Three planets on a 12 mm radius drive this carrier, which turns a sun gear on its own axis with 4.5 N m at peak and at up to 384 rpm; 2,000 a year. Each planet hangs behind it on a 2.99 mm pin that brings 125 N, centred 1.45 mm behind the carrier's rear face, with a 6 mm shim against that face. The sun is hardened, has 16 teeth of module 0.5 (20°, shift +0.3, 7.05 mm at the root) turned down to 8.4 mm outside where it enters the carrier, and from the rear face there are 2.3 mm to the next turning plate, inside a ring gear of 38.9 mm bore.

With 2.3 mm of room, a flat plate is enough: 1.9 mm thick, leaving 0.4 mm of air. I laser-cut it from heat-treated 42CrMo4, so it needs no hardening afterwards that could move its holes.

The outline is a 17 mm hub with three arms 8 mm wide, which end at 16 mm radius, clear of the ring gear's 19.45 mm. The pin holes are 2.97 mm, a press of 0.02 mm, and are reamed in the same set-up as the broach's pilot hole, so planets and sun share one centre.

The sun's own teeth serve as the spline. The broached hole is 8.37 mm across its spaces and tight on tips and flanks, so there is no play and no key. Its teeth reach in to 7.5 mm, clear of the sun's roots. If all sixteen share, the flanks see 4,500 / (16 × 3.97 × 1.9 × 0.435) = 86 MPa.

The model, in CadQuery:

```python
"""Input carrier."""

from math import acos, cos, degrees, hypot, pi, radians, sin, tan
import cadquery as cq

PRESS = 0.02  # interference of pressed seats
PUSH = 0.01  # play of ground shanks that go in by hand
PLANET_BEARING = (3, 9, 2.5)  # MR93, open: 125 N at peak torque, static rating 185 N
MODULE, PRESSURE_ANGLE = 0.5, 20
SUN_TEETH, PLANET_TEETH = 16, 32
PLANETS = 3
PLANET_R = MODULE * (SUN_TEETH + PLANET_TEETH) / 2
SHIFT = 0.3  # plus on the suns, minus on planets and ring
THINNING = 0.012  # off the thickness of the sun's teeth, for backlash
PLATE_T = 1.9
CARRIER_HUB_D, CARRIER_ARM_R, CARRIER_FILLET = 17, 4, 3
SPLINE_D, SPLINE_ROOT_D = 8.4, 7.5  # the output sun's teeth, turned down
AXLE_D = PLANET_BEARING[0] - PUSH


def polar(r, angle):
    return r * cos(radians(angle)), r * sin(radians(angle))


def angles(count, first=0):
    return [first + k * 360 / count for k in range(count)]


def teeth_outline(teeth, shift, root_d, tip_d, thinning):
    """Involute teeth, the first centred on +X."""
    pressure = radians(PRESSURE_ANGLE)
    pitch_r, root_r, tip_r = MODULE * teeth / 2, root_d / 2, tip_d / 2
    base_r = pitch_r * cos(pressure)
    thickness = MODULE * (pi / 2 + 2 * shift * tan(pressure)) - thinning

    def half_angle(r):
        roll = acos(min(base_r / r, 1))
        return degrees(thickness / (2 * pitch_r) + tan(pressure) - pressure - tan(roll) + roll)

    mid_r = (root_r + tip_r) / 2
    root_half, mid_half, tip_half = half_angle(root_r), half_angle(mid_r), half_angle(tip_r)
    outline = cq.Workplane("XY").moveTo(*polar(root_r, -root_half))
    for a in angles(teeth):
        outline = (
            outline
            .threePointArc(polar(mid_r, a - mid_half), polar(tip_r, a - tip_half))
            .threePointArc(polar(tip_r, a), polar(tip_r, a + tip_half))
            .threePointArc(polar(mid_r, a + mid_half), polar(root_r, a + root_half))
            .threePointArc(polar(root_r, a + 180 / teeth), polar(root_r, a + 360 / teeth - root_half))
        )
    return outline.close()


def spline_outline():
    """The carrier's toothed hole, tight on the output sun's tips and flanks."""
    return teeth_outline(SUN_TEETH, SHIFT, SPLINE_ROOT_D, SPLINE_D - 1.5 * PRESS, THINNING + PRESS)


def carrier_plate():
    plate = cq.Workplane("XY").circle(CARRIER_HUB_D / 2).extrude(PLATE_T)
    arm = (
        cq.Workplane("XY")
        .center(PLANET_R / 2, 0)
        .slot2D(PLANET_R + 2 * CARRIER_ARM_R, 2 * CARRIER_ARM_R)
        .extrude(PLATE_T)
    )
    for a in angles(PLANETS):
        plate = plate.union(arm.rotate((0, 0, 0), (0, 0, 1), a))
    return (
        plate.edges("|Z")
        .filter(lambda e: hypot(e.Center().x, e.Center().y) < PLANET_R)
        .fillet(CARRIER_FILLET)
    )


carrier = (
    carrier_plate()
    .faces(">Z")
    .workplane(origin=(0, 0, 0))
    .polarArray(PLANET_R, 0, 360, PLANETS)
    .hole(AXLE_D - PRESS)
    .cut(spline_outline().extrude(PLATE_T))
)

result = carrier
```
